Design the floor of a one-unit rack shelf that carries 20 kg of spread equipment between two upright side brackets. Measure from the brackets' front faces and lower edges. Their inner faces are 432 mm apart, and their joints lie 20 and 236 mm back and 9.825 mm up. Each joint is an M5 clinch stud fixed in your part: 5 mm hole, 6.4 mm head inside, centre at least 7.4 mm from any edge, sheet softer than the stud. Each takes about 52 N.

Users must be able to turn the floor end for end or upside down on the same joints, and before loading it may not reach below the brackets' lower edges. They want a tall stop at one end, a low one at the other, and a place to tie cables. Boxes are 220 mm deep and cooled only by rising air. Stay under 1.6 kg and 300 mm of depth, for dry indoor use in black cabinets. We need 30,000 a year.

Folding all four edges of one sheet gives stops, joint faces and a stiff floor together. I use 1.5 mm DC01, soft enough for the studs. It weighs about 1.4 kg, and 2 mm sheet would weigh over 1.8 kg.

The stud holes are centred on the 252 mm depth, so the tray turns end for end. They sit 7.825 mm above the underside. The tall lip is 17 mm, so upside down it ends 0.65 mm above the brackets' lower edges. The other lip is 12 mm. The side flanges slope down to meet it over 25 mm, which still leaves 7.6 mm from the front stud's centre to the edge.

Three rows of 19 slots, 5 x 35 mm, open 8.9% of the floor. Two 5.5 mm holes in the tall lip take cable ties.

At this volume a progressive die pierces, trims and folds the flanges, and a brake folds the lips. Notches and reliefs keep the corner bends apart. Black powder follows, masked at the studs.

The part in FreeCAD (millimetres):

```python
"""Tray. Origin: the middle of the underside."""

import FreeCAD as App
import Part
from FreeCAD import Vector

PANEL_H = 43.65
DEPTH = 254
TRAY_W = 432  # so that the studs' tips pass the 450 between the posts with 1.1 a side
TRAY_LIFT = 2  # floor above the brackets' lower edges: its room to sag under the rated load
TRAY_SETBACK = 2  # front lip behind the brackets' front faces
TRAY_D = DEPTH - TRAY_SETBACK
TRAY_T = 1.5  # sheet gauge
TRAY_BEND_R = 1
LOW_H = 12  # front lip, and the side flanges at their front ends
TALL_H = 17  # rear lip and side flanges; turned downward, they end above the brackets' lower edges
SLOPE_L = 25  # the side flanges rise over this length
NOTCH = 3.5  # corner notches and reliefs, from the outer faces
RELIEF_W = TRAY_T  # bend relief at each end of the front lip
TRAY_CORNER_R = 0.8
VENT_L, VENT_W = 35, 5
VENT_PITCH, VENT_COUNT = 20, 19
ROW_PITCH, ROW_COUNT = 50, 3
TIE_D, TIE_PITCH, TIE_Z = 5.5, 408, 11  # holes for cable ties in the rear lip
HOLE_RISE = 12  # joints below the brackets' mid-height; the tray stays in its U either way up
STUD_PITCH = 216
STUD_Z = PANEL_H / 2 - HOLE_RISE - TRAY_LIFT  # above the tray's underside
STUD_D = 5


def prism(points, direction):
    return Part.Face(Part.makePolygon(points + points[:1])).extrude(direction)


def fillet(shape, radius, *points):
    """Fillet the edges that pass through the points."""
    vertices = [Part.Vertex(p) for p in points]
    edges = [
        e for e in shape.Edges
        if any(e.distToShape(v)[0] < 1e-4 for v in vertices)
    ]
    return shape.makeFillet(radius, edges)


def slot(x, y, length, width, height):
    """Upright slot, long in Y, centred on (x, y)."""
    r, s = width / 2, (length - width) / 2
    a, b = Vector(x + r, y - s, 0), Vector(x + r, y + s, 0)
    c, d = Vector(x - r, y + s, 0), Vector(x - r, y - s, 0)
    outline = Part.Wire([
        Part.LineSegment(a, b).toShape(),
        Part.Arc(b, Vector(x, y + s + r, 0), c).toShape(),
        Part.LineSegment(c, d).toShape(),
        Part.Arc(d, Vector(x, y - s - r, 0), a).toShape(),
    ])
    return Part.Face(outline).extrude(Vector(0, 0, height))


side, end = TRAY_W / 2, TRAY_D / 2

# Right half: floor with both lips, and the side flange
lips = prism(
    [Vector(0, y, z) for y, z in [
        (-end, LOW_H), (-end, 0), (end, 0), (end, TALL_H),
        (end - TRAY_T, TALL_H), (end - TRAY_T, TRAY_T),
        (TRAY_T - end, TRAY_T), (TRAY_T - end, LOW_H),
    ]],
    Vector(side - NOTCH, 0, 0),
)
lips = fillet(
    lips, TRAY_BEND_R,
    Vector(side / 2, TRAY_T - end, TRAY_T), Vector(side / 2, end - TRAY_T, TRAY_T),
)
lips = fillet(
    lips, TRAY_BEND_R + TRAY_T,
    Vector(side / 2, -end, 0), Vector(side / 2, end, 0),
)

flange = prism(
    [Vector(x, end - NOTCH, z) for x, z in [
        (side - NOTCH, 0), (side, 0), (side, TALL_H),
        (side - TRAY_T, TALL_H), (side - TRAY_T, TRAY_T), (side - NOTCH, TRAY_T),
    ]],
    Vector(0, NOTCH - TRAY_D, 0),
)
flange = fillet(flange, TRAY_BEND_R, Vector(side - TRAY_T, 0, TRAY_T))
flange = fillet(flange, TRAY_BEND_R + TRAY_T, Vector(side, 0, 0))
slope = prism(
    [Vector(side - TRAY_T, y, z) for y, z in [
        (-end, LOW_H), (SLOPE_L - end, TALL_H), (-end, TALL_H),
    ]],
    Vector(TRAY_T, 0, 0),
)
flange = flange.cut(slope)

# Relief between front lip and side flange
relief = slot(side - NOTCH - RELIEF_W / 2, -end, 2 * NOTCH + RELIEF_W, RELIEF_W, LOW_H)

# Rounded corners on lips and flange, and in the rear notch
lips = fillet(lips, TRAY_CORNER_R, Vector(side - NOTCH, end - TRAY_T / 2, TALL_H))
flange = fillet(
    flange, TRAY_CORNER_R,
    Vector(side - TRAY_T / 2, -end, LOW_H),
    Vector(side - TRAY_T / 2, SLOPE_L - end, TALL_H),
)
tray = lips.fuse(flange).removeSplitter().cut(relief).removeSplitter()
tray = fillet(
    tray, TRAY_CORNER_R,
    Vector(side - NOTCH - RELIEF_W, TRAY_T / 2 - end, LOW_H),
)
tray = fillet(tray, TRAY_CORNER_R, Vector(side - NOTCH, end - NOTCH, TRAY_T / 2))

# Holes for the studs and the cable tie
studs = [
    Part.makeCylinder(STUD_D / 2, TRAY_T, Vector(side - TRAY_T, y, STUD_Z), Vector(1, 0, 0))
    for y in (-STUD_PITCH / 2, STUD_PITCH / 2)
]
tie = Part.makeCylinder(
    TIE_D / 2, TRAY_T, Vector(TIE_PITCH / 2, end - TRAY_T, TIE_Z), Vector(0, 1, 0)
)
tray = tray.cut(studs + [tie])
tray = tray.fuse(tray.mirror(Vector(0, 0, 0), Vector(1, 0, 0))).removeSplitter()

# Vent slots
vents = [
    slot(
        (i - (VENT_COUNT - 1) / 2) * VENT_PITCH,
        (j - (ROW_COUNT - 1) / 2) * ROW_PITCH,
        VENT_L, VENT_W, TRAY_T,
    )
    for i in range(VENT_COUNT)
    for j in range(ROW_COUNT)
]

result = tray.cut(vents)
Part.show(result)
```
